A gripper hangs from its robot by this one piece, 12 of which are needed a year. Datum: the wrist's axis and face; x runs along the piece, z up.

- Wrist: six M8 threads on a 100 mm circle, two of them on the y axis; a 40 mm centring plug; an 8 mm dowel at x = -50.
- Two cross members with upright faces at x = -205 and x = 65, 80 mm high, their tops level with the wrist face. Each has two M8 clearance holes at y = ±12, z = -20, and a slot 8 mm wide along its face at z = -20.
- The load hangs 200 mm to one side in y: up to 256 N m of twist about x, which one end may have to take alone.
- Nothing may hang lower than the cross members.
- Keep it light; the robot carries it.

The twist decides the ends. Two screws 24 mm apart would see 256 / 0.024 = 10.7 kN if one end took it all. So each end widens to a 94 mm foot with two tongues, 7.9 mm high and 2.5 mm long, that sit in the cross member's slot. They work about 74 mm apart, which brings the force to 3.5 kN.

I mill it from 6061-T6 plate, 270 mm long between the feet's faces, 70 wide and 45 deep. The two wrist bolts on the y axis fall outside that width, so 12 mm lugs reach out to 144 mm over their tips. The other four go up through the body, with counterbores 15 mm deep from below. A 40 mm bore, 12 mm deep, takes the plug, and a reamed hole takes the dowel.

The long side carries no bolts, so a pocket 100 × 50 × 33 mm underneath saves 0.44 kg and leaves a 12 mm roof.

CAD program (CadQuery, mm):

```python
"""Bridge."""

import math
import cadquery as cq

RIGHT, LEFT = (1, 0, 0), (-1, 0, 0)
DOWN = (0, 0, -1)
BOTH = (-1, 1)
PITCH = {2.5: 0.45, 4: 0.7, 5: 0.8, 6: 1, 8: 1.25, 10: 1.25, 12: 1, 16: 1.5, 22: 1.5}
CLEARANCE = {4: 4.5, 5: 5.5, 6: 6.6, 8: 9, 10: 11, 12: 12.5, 16: 17.5}
COUNTERBORE = {4: 8, 5: 10, 6: 11, 8: 14}
LEAD_IN = 0.4
DRILL_POINT = 118
GRID = 40
SLOT_W = 8
LEFT_CROSS_X = -160
RIGHT_CROSS_X = 150
FLANGE_X = 65
BRIDGE_FROM, BRIDGE_TO = LEFT_CROSS_X + GRID / 2 - FLANGE_X, RIGHT_CROSS_X - GRID / 2 - FLANGE_X
BRIDGE_W, BRIDGE_H, BRIDGE_FOOT_W, BRIDGE_FOOT, BRIDGE_R = 70, 45, 94, 6, 10
LUG_SPAN, LUG_ROOT, LUG_TIP, LUG_T = 144, 64, 42, 12
PILOT_D, PILOT_DEPTH, PILOT_LEAD = 40, 12, 1
FLANGE_PCD, FLANGE_BOLTS, FLANGE_DOWEL, FLANGE_SEAT = 100, 6, 8, 15
BRIDGE_SCREW_Y = 12
TONGUE_H, TONGUE_OUT, TONGUE_GAP = SLOT_W - 0.1, 2.5, 66  # in the cross members' slots, against the twist of the off-centre load
POCKET_X, POCKET_LENGTH, POCKET_W, POCKET_DEPTH = -115, 100, 50, 33  # lightening pocket underneath


def point_length(d):
    return d / 2 / math.tan(math.radians(DRILL_POINT / 2))


def spin(points):
    """Revolves a half section of (radius, z) about Z."""
    return cq.Workplane("XZ").polyline(points).close().revolve(360, (0, 0, 0), (0, 1, 0))


def blind_hole(size, at, along, depth, d, deep):
    """A hole with a lead-in, finished to `depth` and first drilled with diameter d to `deep`."""
    r = size / 2
    hole = spin([
        (0, 0), (r + LEAD_IN, 0), (r, LEAD_IN), (r, depth),
        (d / 2, depth), (d / 2, deep), (0, deep + point_length(d)),
    ])
    return cq.Workplane(obj=hole.val().moved(cq.Plane(origin=at, normal=along).location))


def tapped(size, at, along, depth):
    d = round(size - PITCH[size] + 0.001, 1)
    return blind_hole(size, at, along, depth, d, depth + 3 * PITCH[size])


def reamed(size, at, along, depth):
    """A hole reamed to H7."""
    d = size - (0.2 if size <= 13 else 0.25)
    return blind_hole(size, at, along, depth, d, depth + 1.5)


def bridge_plate(thickness, lugs=False):
    """A beam with a foot at each end, with or without the lugs of the robot face, from z = 0 down."""
    plate = (
        cq.Workplane("XY")
        .center((BRIDGE_FROM + BRIDGE_TO) / 2, 0)
        .rect(BRIDGE_TO - BRIDGE_FROM, BRIDGE_W)
        .extrude(-thickness)
    )
    feet = (
        cq.Workplane("XY")
        .pushPoints([(BRIDGE_FROM + BRIDGE_FOOT / 2, 0), (BRIDGE_TO - BRIDGE_FOOT / 2, 0)])
        .rect(BRIDGE_FOOT, BRIDGE_FOOT_W)
        .extrude(-thickness)
    )
    plate = plate.union(feet)
    if lugs:
        half = [(LUG_ROOT / 2, BRIDGE_W / 2), (LUG_TIP / 2, LUG_SPAN / 2), (-LUG_TIP / 2, LUG_SPAN / 2), (-LUG_ROOT / 2, BRIDGE_W / 2)]
        points = half + [(-x, -y) for x, y in half]
        plate = plate.union(cq.Workplane("XY").polyline(points).close().extrude(-thickness))
    return (
        plate.edges("|Z")
        .filter(lambda e: abs(abs(e.Center().y) - BRIDGE_W / 2) < 0.01)
        .fillet(BRIDGE_R)
    )


def tongue(x, side):
    """The tongues of the foot that ends at x, rooted in the foot."""
    gap = (
        cq.Workplane("XY")
        .box(4 * BRIDGE_R, TONGUE_GAP, GRID)
        .edges("|Z")
        .fillet(BRIDGE_R)
        .translate((x + side * 2 * BRIDGE_R, 0, -GRID / 2))
    )
    return (
        cq.Workplane("XY")
        .box(2 * TONGUE_OUT, BRIDGE_FOOT_W, TONGUE_H)
        .translate((x, 0, -GRID / 2))
        .cut(gap)
    )


BOLTS_AT = [
    (-FLANGE_PCD / 2 * math.sin(2 * math.pi * k / FLANGE_BOLTS), FLANGE_PCD / 2 * math.cos(2 * math.pi * k / FLANGE_BOLTS))
    for k in range(FLANGE_BOLTS)
]
LUG_BOLTS = [(x, y) for x, y in BOLTS_AT if abs(y) > BRIDGE_W / 2]
BEAM_BOLTS = [(x, y) for x, y in BOLTS_AT if abs(y) <= BRIDGE_W / 2]

bridge = (
    bridge_plate(BRIDGE_H)
    .union(tongue(BRIDGE_FROM, -1))
    .union(tongue(BRIDGE_TO, 1))
    .union(bridge_plate(LUG_T, lugs=True))
)

pocket = (
    cq.Workplane("XY")
    .box(POCKET_LENGTH, POCKET_W, POCKET_DEPTH, centered=(True, True, False))
    .edges("|Z")
    .fillet(BRIDGE_R)
    .translate((POCKET_X, 0, -BRIDGE_H))
)
bridge = bridge.cut(pocket)

r = PILOT_D / 2
bridge = bridge.cut(spin([(0, 0), (r + PILOT_LEAD, 0), (r, -PILOT_LEAD), (r, -PILOT_DEPTH), (0, -PILOT_DEPTH)]))

# flange screws: plain holes in the lugs, counterbored from underneath in the beam
top = cq.Workplane("XY")
underside = cq.Workplane(cq.Plane(origin=(0, 0, -BRIDGE_H), xDir=(1, 0, 0), normal=DOWN))
bridge = bridge.copyWorkplane(top).pushPoints(LUG_BOLTS).hole(CLEARANCE[8], LUG_T)
bridge = (
    bridge.copyWorkplane(underside)
    .pushPoints([(x, -y) for x, y in BEAM_BOLTS])
    .cboreHole(CLEARANCE[8], COUNTERBORE[8], FLANGE_SEAT, BRIDGE_H)
)

bridge = bridge.cut(reamed(FLANGE_DOWEL, (-FLANGE_PCD / 2, 0, 0), DOWN, 10))
for x, way in ((BRIDGE_FROM, RIGHT), (BRIDGE_TO, LEFT)):
    for s in BOTH:
        bridge = bridge.cut(tapped(8, (x, s * BRIDGE_SCREW_Y, -GRID / 2), way, 26))

result = bridge
```
